An umbilical 124 mm in diameter, rubber outside, is held where it reaches a subsea machine, so that its weight doesn't pull on the connectors. Two identical pieces close round it. They sit on a steel plate, 20 mm thick, that lies 155 mm below the umbilical's axis and has two M16 threads right through it, 84 mm to each side of that axis; M16 × 200 socket screws from above reach them. About 20 m of umbilical can hang from the grip, roughly 2 kN. The upper piece is lifted off by hand on a wet deck. Two a year, in salt water.

Both halves are one part, turned over, so the outer face of each lies 155 mm from the umbilical's axis. I mill it from 6061-T6, 230 mm wide and 80 mm thick. It weighs about 5.5 kg; in steel it would be some 16 kg, too much to handle one-handed at a rail.

The bore is 122 mm, 2 mm under the umbilical, so the rubber is squeezed. Each split face stops 2 mm short of the axis, and the 4 mm gap leaves travel for tightening. Whether this holds 2 kN without slipping needs a pull test.

The edges of the bore are rounded, to 6 mm along the split and to 5 mm at its ends. Sharp ones would cut into the rubber where the umbilical bends out of the grip, and until it is squeezed they would hold the upper half about 18.5 mm too high, so that the screws would just miss their threads. With these radii the upper half starts 12.2 mm high, and the screws reach 5.8 mm into the plate. The end radius is the smaller one, so that it can follow the other round the corner and run on along the split face.

The screws pass 17.5 mm holes. Counterbores of 26 mm sink their heads to 27 mm above the axis, so that a 200 mm screw reaches 18 mm into the plate. Holes are made while the block is square, and the 60 mm corner radii are cut afterwards. A 26 mm hole, parallel to the bore, lies between it and the outer face.

The part in CadQuery (millimetres):

```python
"""Umbilical grip. Half of the split block that two bolts draw shut on the umbilical."""

import cadquery as cq

GRIP, GRIP_BOLT_Y, GRIP_SPLIT, GRIP_SEAT, GRIP_HOLE_D, GRIP_HEAD_D, UMBILICAL_D = (230, 80, 155), 84, 2, 27, 17.5, 26, 124
GRIP_BITE, GRIP_EYE_D, GRIP_EYE_Z = 2, 26, 110
GRIP_LIP_R, GRIP_MOUTH_R = 6, 5  # along the split, where the umbilical first rests, and at the ends, where it bends out

w, t, h = GRIP
bores = (
    cq.Workplane("XZ", origin=(0, t / 2, 0))
    .circle((UMBILICAL_D - GRIP_BITE) / 2)
    .moveTo(0, GRIP_EYE_Z)
    .circle(GRIP_EYE_D / 2)
    .extrude(t)
)
p = (
    cq.Workplane("XY", origin=(0, 0, GRIP_SPLIT))
    .box(w, t, h - GRIP_SPLIT, centered=(True, True, False))
    .edges("|Y and >Z")
    .fillet(60)
    .cut(bores)
)
p = (
    p.edges("|Y and <Z")
    .filter(lambda e: abs(e.Center().x) < UMBILICAL_D / 2)
    .fillet(GRIP_LIP_R)  # the inner two of the four long edges at the split
)
p = (
    p.edges("%CIRCLE")
    .edges(cq.selectors.RadiusNthSelector(-1))
    .fillet(GRIP_MOUTH_R)  # runs on round the lips and along the split faces
)

result = (
    p.copyWorkplane(cq.Workplane("XY", origin=(0, 0, h)))
    .pushPoints([(s * GRIP_BOLT_Y, 0) for s in (1, -1)])
    .cboreHole(GRIP_HOLE_D, GRIP_HEAD_D, h - GRIP_SEAT)
)
```
